- Holds a vibrating mesh disc that turns water into mist, and keeps the water behind it.
- Disc: 16 across, 0.7 thick. Only its rim may be held; the middle 8 mm must swing freely.
- Pocket: round, 19.05 across at its tightest, between two flat faces 2.9 apart. The front face has the spray opening; through the back face water comes in and goes out by two 1.1 bores, 6 apart.
- Two leads of 0.6 mm leave the disc's back near radius 7.7 and go out through a window in the back face. It starts 7.2 from the disc's axis and is 5 long outward and 6.4 wide.
- Water at up to 0.2 bar, sometimes with detergent; no drip is allowed.
- The disc vibrates at 110 kHz and must not be clamped hard.
- 100,000 a year; fitted by hand.

One soft part can be mounting, seal and water chamber at once. Silicone suits it: it damps the disc little, stands water and detergent, and stretches enough to be opened over the disc.

The ring is 19 across and 3.4 thick when free. The 2.9 pocket squeezes it by 0.5. The disc doesn't give, so over its rim 2.7 of silicone takes all of this, or 19 %, which seals both faces without a hard clamp. A groove 0.7 wide and 16 across holds the disc 1.1 from the front. The bore is 11, so each lip covers 2.5 of the rim and the middle stays clear. Behind the disc the bore forms the chamber that the water flows through.

The leads lie in a notch 1.7 wide that opens to the back and side. It starts 1.35 outside the bore, so an unbroken band still seals the water. Chamfers of 0.5 on the outer edges help it into the pocket.

The part in build123d (millimetres):

```python
"""Atomiser ring. Drawn free, with z = 0 at its front, toward the spray opening; the pocket's two faces squeeze it. Behind the disc it forms the water chamber."""

import math
from build123d import *

RING_D = 19
RING_BORE = 11
RING_T = 3.4
RING_LIP = 1.1
ATOMISER_D = 16
ATOMISER_T = 0.7
ATOMISER_LEAD_X = 7.7
CUT = Mode.SUBTRACT


def strips(lines, width):
    """A sketch of round-ended strips, each between two points."""
    with BuildSketch() as plan:
        for (x0, y0), (x1, y1) in lines:
            with Locations(((x0 + x1) / 2, (y0 + y1) / 2)):
                SlotCenterToCenter(math.hypot(x1 - x0, y1 - y0), width, rotation=math.degrees(math.atan2(y1 - y0, x1 - x0)))
    return plan.sketch


def turned(*profile):
    """The outline (radius, height) revolved about Z."""
    with BuildPart() as body:
        with BuildSketch(Plane.XZ):
            Polygon(*profile, align=None)
        revolve()
    return body.part


r, bore, disc = RING_D / 2, RING_BORE / 2, ATOMISER_D / 2
with BuildPart() as ring:
    add(turned((bore, 0), (r - 0.5, 0), (r, 0.5), (r, RING_T - 0.5), (r - 0.5, RING_T), (bore, RING_T),
               (bore, RING_LIP + ATOMISER_T), (disc, RING_LIP + ATOMISER_T), (disc, RING_LIP), (bore, RING_LIP)))
    extrude(strips([((ATOMISER_LEAD_X, 0), (r, 0))], 1.7).moved(Pos(0, 0, RING_LIP + 0.2)), RING_T, mode=CUT)  # the leads are laid into this notch

result = ring.part
```
